Two servos make up a robot's upper arm, end to end. A long plate already joins their back faces. This part joins them at the front, so that the arm doesn't twist. Two are needed a year.

Take the midpoint between the output axes as datum; the axes are 80 mm apart. Each case is 21 mm wide and leans 9° off the line between the axes, both to the same side, with its far end toward the middle. Pilots for 2 mm tapping screws lie 28.5 mm from each axis along the case and 8.5 mm either side of its centreline.

A fork turns about each axis, 4.25 mm above the front faces, and sweeps up to 18 mm from the axis along the arm. Keep out of its way.

At worst a stalled servo bends the arm with 1.37 N m in the plane of this part.

With a long plate behind, the front needs only a short bridge between the far ends of the cases. A flat piece of 1.5 mm aluminium 5052-H32, laser-cut and drilled, does it without any bend.

The outline follows the two leaning cases, so it has a shallow kink in the middle. It is 22 mm wide and about 33 mm long. It begins 25.5 mm from each axis along the case, outside the sweep of the forks.

Four 2.2 mm holes take the case screws. The weakest section runs through two of them. Even if this plate took the whole 1.37 N m alone, its section modulus of about 77 mm³ there gives 18 MPa, which is little for this alloy. A thicker sheet would only add mass to a moving arm.

The model, in FreeCAD:

```python
"""Arm plate."""

import math
import FreeCAD as App
import Part
from FreeCAD import Vector

THIN = 1.5
M2_CLEAR = 2.2
CASE_FAR = 28.5
CASE_SIDE = 8.5
KINK = 9  # each servo leans this far off the line between their axes
UPPER_ARM = 80
ARM_PLATE_FROM, ARM_PLATE_HALF = 25.5, 11


def sin(degrees):
    return math.sin(math.radians(degrees))


def cos(degrees):
    return math.cos(math.radians(degrees))


def tan(degrees):
    return math.tan(math.radians(degrees))


def outline(corners):
    """A polygon; a corner (x, y, r) is rounded."""
    points = [Vector(x, y, 0) for x, y, r in corners]
    arcs = []
    for i, (x, y, r) in enumerate(corners):
        p = points[i]
        back = (points[i - 1] - p).normalize()
        ahead = (points[(i + 1) % len(points)] - p).normalize()
        half_angle = math.degrees(back.getAngle(ahead)) / 2
        setback = r / tan(half_angle)
        middle = p + (back + ahead).normalize() * (r / sin(half_angle) - r)
        arcs.append((p + back * setback, middle, p + ahead * setback))
    edges = []
    for i, (start, middle, end) in enumerate(arcs):
        edges.append(Part.Arc(start, middle, end).toShape())
        edges.append(Part.LineSegment(end, arcs[(i + 1) % len(arcs)][0]).toShape())
    return Part.Face(Part.Wire(edges))


def drill(shape, points, d, t):
    """Holes through one wall."""
    return shape.cut([Part.makeCylinder(d / 2, t, Vector(x, y, 0)) for x, y in points])


def on_servo(span, end, a, b):
    """In a kinked plate: the point a along and b across the servo at that end."""
    return (end * (span / 2 - a * cos(KINK) + b * sin(KINK)), a * sin(KINK) + b * cos(KINK))


def knuckle_of(span):
    return span / 2 * tan(KINK)


def kinked(span, start, half, r):
    knuckle = knuckle_of(span)
    return outline([
        (*on_servo(span, -1, start, -half), r), (0, knuckle - half / cos(KINK), 3), (*on_servo(span, 1, start, -half), r),
        (*on_servo(span, 1, start, half), r), (0, knuckle + half / cos(KINK), 3), (*on_servo(span, -1, start, half), r),
    ])


plate = kinked(UPPER_ARM, ARM_PLATE_FROM, ARM_PLATE_HALF, 1).extrude(Vector(0, 0, THIN))
plate = drill(plate, [on_servo(UPPER_ARM, end, CASE_FAR, b) for end in (-1, 1) for b in (-CASE_SIDE, CASE_SIDE)], M2_CLEAR, THIN)

result = plate
Part.show(result)
```
